A coated stir bar mixes the sample in an analyzer's measuring cell. It is turned through the closed cell floor, and this part holds the magnets that pull it round.

Interfaces, in mm:

- Motor shaft below the cell: 2 in diameter, entering 5.8 from underneath.
- Round chamber for the part: 16 in diameter. From the part's underside to the ceiling there is 8.8.
- Above the ceiling is a 2 thick plastic floor, with the 6.5 long bar on it.
- Two disc magnets, 4 in diameter and 2 thick, one with its north pole up and one with its south pole up.
- Speed 600 rpm. The motor gives only 0.3 mN m, so the part must be light and run true.
- It must not be magnetic itself.

The yearly need is 400.

Light, non-magnetic and round: ABS turned from rod gives all three, and turning bore and outside together makes it run true. A mould would not pay for so simple a shape at 400 a year.

The body is 14 mm across and 8 mm long, with 1 mm of air round it and 0.8 mm above. The magnets sit flush in its top face, as near the bar as that gap allows: 2.8 mm below the floor's upper side.

Their centres lie 4 mm either side of the axis, just outside the ends of the 6.5 mm bar, so each pole draws one end. This also leaves nearly 1 mm of plastic between magnet and shaft bore and between magnet and rim. The seats are 4.05 mm wide and 2 mm deep, drilled flat on the mill, with room for glue.

The 2.05 mm bore runs right through and is glued to the shaft.

CAD program (CadQuery, mm):

```python
"""Magnet carrier."""

import cadquery as cq

GLUE_PLAY = 0.05
CARRIER_D = 14
STIR_MAGNET = (4, 2)

STIR_MAGNETS = [(-4, 0), (4, 0)]

carrier = (
    cq.Workplane("XY")
    .circle(CARRIER_D / 2)
    .circle(1.025)
    .extrude(8)
    .faces(">Z")
    .workplane(origin=(0, 0, 8))
    .pushPoints(STIR_MAGNETS)
    .hole(STIR_MAGNET[0] + GLUE_PLAY, STIR_MAGNET[1])
)

result = carrier
```
